- Closes one end of an alumina tube that holds a vacuum; the same cap serves both ends. Datum: the tube's end face, z = 0, with the cap rising from it.
- The end face offers a flat ring from 77 to 85 mm across. The joint is brazed near 750 °C, and alumina shrinks only about 8 millionths per kelvin as it cools.
- A terminal or collar passes through the middle, 43.8 mm across. Its 49.8 mm flange is brazed against the cap's inside at z = 5.
- A ring-shaped screen lies flat on that same inside face, from 50 to 58 mm across. Its skirt, 71 mm across, comes within 3.5 mm of the face.
- Load: atmosphere on the outside, about 520 N.
- The cap is live at 12 kV and close to epoxy, so no sharp outer edges.
- Needed: 40,000 a year.

Cooling is the hard load here. Stainless steel shrinks about 18 millionths per kelvin, 10 more than alumina. Over some 700 K, a ring of 40 mm radius wants to shrink about 40 × 0.00001 × 700 = 0.28 mm more than the alumina. A full sheet edge would pull hard on the ceramic. The cap is therefore 1 mm 304L, but its last 3.5 mm is bored out to a 0.4 mm lip that yields instead. A 45° step leads back to full thickness.

The lip is 81 mm across outside and lands well within the ceramic's flat ring. It is faced after drawing, so that the braze gap is even.

The rest is drawn and pierced. The outer rim is rounded to R4, which keeps sharp edges out of the field, and the floor is sunk 3.5 mm below it. That puts the inside face at z = 5 in a cap 9.5 mm high. The wall stays at least 4 mm outside the screen's skirt. The 44 mm hole leaves a narrow braze gap round the terminal or collar.

The model, in OpenSCAD:

```openscad
// End cap. Its sealing edge lies on z = 0; the thin lip yields as the braze cools, and spares the ceramic.

$fn = 192;

CAP_D = 81;
CAP_H = 9.5;
CAP_RIM_R = 4;
CAP_SINK = 3.5;
CAP_FILLET = 2;
CAP_T = 1;
CAP_HOLE = 44;
LIP_T = 0.4;
LIP_H = 3.5;
CAP_FLOOR = CAP_H - CAP_SINK;

ARC_STEPS = 32;
eps = 0.01;

// Points along an arc from angle a to angle b, without the first.
function arc(centre, r, a, b) = [
    for (i = [1 : ARC_STEPS])
        let (t = a + (b - a) * i / ARC_STEPS)
        centre + r * [cos(t), sin(t)]
];

// The middle line of the sheet, moved outwards by shift.
function cap_line(shift) =
    let (
        dip = acos(1 - CAP_SINK / (CAP_RIM_R + CAP_FILLET)),
        half = CAP_T / 2,
        rim = [CAP_D / 2 - CAP_RIM_R, CAP_H - CAP_RIM_R],
        cove = rim + (CAP_RIM_R + CAP_FILLET) * [-sin(dip), cos(dip)]
    )
    concat(
        [[CAP_D / 2 - half + shift, 0],
         [CAP_D / 2 - half + shift, CAP_H - CAP_RIM_R]],
        arc(rim, CAP_RIM_R - half + shift, 0, 90 + dip),
        arc(cove, CAP_FILLET + half - shift, dip - 90, -90),
        [[CAP_HOLE / 2, CAP_FLOOR - half + shift]]
    );

// Half section of the cap as drawn: the middle line of its sheet, thickened.
module cap_shell() {
    outer = cap_line(CAP_T / 2);
    inner = cap_line(-CAP_T / 2);
    polygon(concat(outer, [for (i = [len(inner) - 1 : -1 : 0]) inner[i]]));
}

lip = CAP_D / 2 - LIP_T;
wall = CAP_D / 2 - CAP_T;

rotate_extrude()
    difference() {
        cap_shell();
        polygon([
            [wall - eps, -eps],
            [lip, -eps],
            [lip, LIP_H],
            [wall - eps, LIP_H + lip - wall + eps]
        ]);
    }
```
